A phone 79 mm wide and 8 to 12 mm thick is clamped between two flat plates on a small aircraft, and needs a soft bed on the lower one. The plates' gap can be set from 19 to 23 mm, and an equal pad lines the upper plate. From the lower plate's centre, four screw heads stand up at x -29 and -50, y 10 and 34; each is 6.9 mm across and 1.65 mm high. Clamp posts at the corners leave 80.5 mm free between them across y. The plate is 156 mm long. The pad should go on without tools and hold the phone against slipping. One is needed a year.

The thickness follows from the clamp. Two 6 mm pads leave 11 mm in the widest gap and 7 mm in the narrowest, so a 12 mm phone and an 8 mm phone are both squeezed by 1 mm. Self-adhesive foam sheet sticks straight to the plate, and a laser cuts it.

The pad is 150 x 76 mm. That leaves 3 mm of plate at each end and just over 2 mm to the posts at each side.

Foam lying on the screw heads would make hard spots under the phone, so each head gets an 8 mm opening. The heads at y 34 lie so near the edge that a round hole would leave no foam outside it. Those two openings run out to the edge as slots.

CAD program (CadQuery, mm):

```python
"""Lower phone pad."""

import math
import cadquery as cq

FLANGE_D = 6.9  # across the flanged heads of the ISO 7380-2 screws on the plate
PHONE_PAD = (150, 76, 6)
BOX_Y = 22
BOX_POSTS = [(x, y) for x in (-29, -50) for y in (BOX_Y + 12, BOX_Y - 12)]

heads = BOX_POSTS

long, wide, thick = PHONE_PAD
room = FLANGE_D + 1.1
pad = (
    cq.Workplane("XY")
    .box(long, wide, thick, centered=(True, True, False))
    .edges("|Z")
    .fillet(2)
)
for x, y in heads:
    if abs(y) > (wide - room) / 2 - thick:
        relief = (
            cq.Workplane("XY")
            .center(x, y + math.copysign(room, y))
            .slot2D(3 * room, room, 90)
            .extrude(thick)
        )
    else:
        relief = cq.Workplane("XY").center(x, y).circle(room / 2).extrude(thick)
    pad = pad.cut(relief)

result = pad
```
